- A drone's lift rotors sit on a boom under each wing. The boom hangs on the wing's two spars; this part passes its twist from them into a torque tube that runs to the wing root.
- Measured back from the leading edge and up from the chord plane: main spar 20 mm round at (70, 7.5); rear spar 10 mm at (170, 5.5); torque tube 50 x 20 mm with 3 mm corners at (136.5, 8.3).
- Along the span, there is 3.1 mm between a plywood rib's outboard face and the widest part of the boom's hanger, which lies under the wing; inside the wing the hanger is narrower. The torque tube ends 2 mm outboard of that rib.
- The wing has a 262 mm chord here, is about 33 mm deep, and has a 1.05 mm skin.
- Load: 30.5 N m either way about the span axis, changing constantly in hover.
- 400 a year, two in each aircraft.

The spars are 100 mm apart, so 30.5 N m reaches this part as 305 N up on one and 305 N down on the other. It works as a short beam that grips the torque tube in the middle.

At the front edge of the tube's hole, 41 mm from the main spar, the moment is 12.6 N m. The hole lies low in the plate, with 5.9 mm of metal above it and 3.4 mm below, so 2 mm of plate leaves about 154 mm³ at the lower edge, or 82 MPa. That suits 7075-T6 under a load that keeps reversing.

Two millimetres also brings the plate flush with the tube's end and stops 1.1 mm short of the hanger's widest part. It needs no bends or threads, so it is only milled from sheet, with a cutter of up to 6 mm for the corners of the tube's hole. A laser would leave fine cracks along the edges of 7075, and this load could make them grow. It runs from 57.5 to 182 mm behind the leading edge, just past both spars. All three holes have 0.2 mm for glue. The wing is shallow behind the tube, where only about 1.8 mm of metal remains above the hole and 1.4 mm below; the bonded tube supports it there.

CAD program (CadQuery, mm):

```python
"""Boom link."""

import math
import cadquery as cq

GLUE = 0.2  # bond line between a skin and what it covers
PLY_THICK = 4
WING_FOIL = (0.126, 0.036)
STATIONS = (0, 0.005, 0.02, 0.05, 0.1, 0.17, 0.26, 0.37, 0.5, 0.65, 0.82, 1)
SKIN = 1.05
EDGE = 1.3
ROOT_CHORD, JOINT_CHORD, PANEL = 293, 231, 784
INNER_TAPER = (ROOT_CHORD - JOINT_CHORD) / PANEL
SPAR_AT, SPAR = (70, 7.5), (20, 16.1)  # place; tubes' outside and bore
DRAG_SPAR_AT, DRAG_SPAR = (170, 5.5), (10, 8)
TORQUE_AT = (136.5, 8.3)
TORQUE_TUBE = (50, 20, 1, 3)
LINK, LINK_ENDS = 2, (57.5, 182)  # plates on the ribs that tie spars, sleeve, torque tube, lock and plug together
BOOM_RIB = 392


def halve(short, low, high):
    """The value between low and high at which short(value) stops being true."""
    for _ in range(18):
        low, high = ((low + high) / 2, high) if short((low + high) / 2) else (low, (low + high) / 2)
    return high


def flank_points(chord, foil, side, wall):
    """One side of an aerofoil from nose to tail, wall inside it."""

    def point(f):
        naca = 0.2969 * f ** 0.5 - 0.126 * f - 0.3516 * f ** 2 + 0.2843 * f ** 3 - 0.1036 * f ** 4
        return f * chord, chord * (5 * foil[0] * naca + side * foil[1] * f * (1 - f) * (5 - 2 * f)) + EDGE * f

    def inside(f):
        (y, z), (y1, z1) = point(f), point(f + 1e-5)
        step = math.hypot(y1 - y, z1 - z)
        return y + wall * (z1 - z) / step, z - wall * (y1 - y) / step

    points = [(wall, 0)]
    for f in STATIONS[1:]:
        y = wall + f * (chord - 2 * wall)
        z = inside(halve(lambda g: inside(g)[0] < y, 0, 1))[1]
        points.append((y, side * max(z, 2 * f ** 0.5 * (1 - f) + 0.15 * f)))
    return points


CORE = SKIN + GLUE  # ribs and webs end this far inside the wing's surface
LINK_BACK = (PLY_THICK + LINK) / 2  # from a rib's middle to its link's

x = BOOM_RIB + LINK_BACK
chord = ROOT_CHORD - INNER_TAPER * (x + LINK / 2)
upper = flank_points(chord, WING_FOIL, 1, CORE + 0.2)
lower = flank_points(chord, WING_FOIL, -1, CORE + 0.2)
parameters = [f ** 0.5 for f in STATIONS]

section = (
    cq.Workplane("YZ")
    .spline(upper, parameters=parameters)
    .lineTo(*lower[-1])
    .spline(lower[::-1], parameters=[1 - p for p in reversed(parameters)])
    .close()
    .extrude(LINK / 2, both=True)
)

front, rear = LINK_ENDS
span = cq.Workplane("XY").box(2 * LINK, rear - front, 100).translate((0, (front + rear) / 2, 0))

spar_hole = cq.Workplane("YZ").center(*SPAR_AT).circle((SPAR[0] + GLUE) / 2).extrude(LINK, both=True)
drag_spar_hole = cq.Workplane("YZ").center(*DRAG_SPAR_AT).circle((DRAG_SPAR[0] + GLUE) / 2).extrude(LINK, both=True)
torque_hole = (
    cq.Workplane("YZ")
    .center(*TORQUE_AT)
    .rect(TORQUE_TUBE[0] + GLUE, TORQUE_TUBE[1] + GLUE)
    .extrude(LINK, both=True)
    .edges("|X")
    .fillet(TORQUE_TUBE[3] + GLUE / 2)
)

result = section.intersect(span).cut(spar_hole).cut(drag_spar_hole).cut(torque_hole)
```
